- Closes the lower rim of a drone's motor pod, round the motor that sticks out of it.
- Datum: the pod's lower edge, z = 0, on its axis.
- Pod: 125 mm outside, 121 mm inside, with three 4 mm holes at z = 4, every 120°.
- Motor: a turning bell of 90 mm diameter passes through. Its axis leans 4° and crosses the pod's axis at z = -16.
- The propeller turns close below: stay above z = -20.
- A 110 mm motor plate has to come out downward for a change of motor, so this part must come off easily.
- Air must reach the motor and water must drain.
- Clips: removable push rivets, 3 mm, for a 4 mm grip.
- Wash, rain, -20 to 40 °C. Wanted: 360 a year.

A rim drawn in around the motor would trap the 110 mm plate, so it is a separate ring. It carries nothing but its own weight and the wash, which allows a light printed part in PA12 without a tool.

The outside continues the pod's 125 mm and curves in over 16 mm to a mouth of 98 mm. That leaves close to 4 mm round the 90 mm bell. The bell's axis crosses the pod's at the mouth, so the gap stays nearly even in spite of the lean. Air enters and water leaves through it.

A lip 8 mm high locates the ring in the pod. At 120 mm diameter it has 0.5 mm of play all round, enough for paint. Pod wall, play and lip add up to 3.9 mm, which suits the clips. Their holes are 3.1 mm, at mid-height of the lip. The curved wall thins from nearly 4 mm at the pod to about 2 mm at the mouth.

CAD program (CadQuery, mm):

```python
"""Pod skirt."""

import cadquery as cq

POD_D, POD_SHOULDER, POD_MOUTH, POD_WALL = 125, 21, 98, 2
POD_SEAM = -29
POD_BOTTOM = -45
SKIRT_LIP = 8
RIVET_HOLE = 3.1
RIVETS = (0, 120, 240)


def skirt_form(inside):
    """The pod's lower rim from its seam down, with the lip that locates it; or the room in it."""
    r, depth = POD_D / 2, POD_BOTTOM - POD_SEAM
    lip = r - POD_WALL - 0.5
    if inside:
        ends = (lip - 1.4, 0), (POD_MOUTH / 2, depth + 1)
        points = [(POD_MOUTH / 2, depth), (0, depth), (0, SKIRT_LIP), (lip - 1.3, SKIRT_LIP)]
    else:
        ends = (r, 0), (POD_MOUTH / 2 + 2, depth)
        points = [(0, depth), (0, SKIRT_LIP), (lip - 0.2, SKIRT_LIP), (lip, 0)]
    return (
        cq.Workplane("XZ")
        .moveTo(*ends[0])
        .radiusArc(ends[1], POD_SHOULDER - 3 * inside)
        .polyline(points, includeCurrent=True)
        .close()
        .revolve(360, (0, 0), (0, 1))
    )


# a piece of its own, so that the pod comes off its core and the motor plate passes
result = skirt_form(False).cut(skirt_form(True))

rivet = cq.Workplane("YZ", origin=(POD_D / 2, 0, SKIRT_LIP / 2)).circle(RIVET_HOLE / 2).extrude(-5)
for a in RIVETS:
    result = result.cut(rivet.rotate((0, 0, 0), (0, 0, 1), a))
```
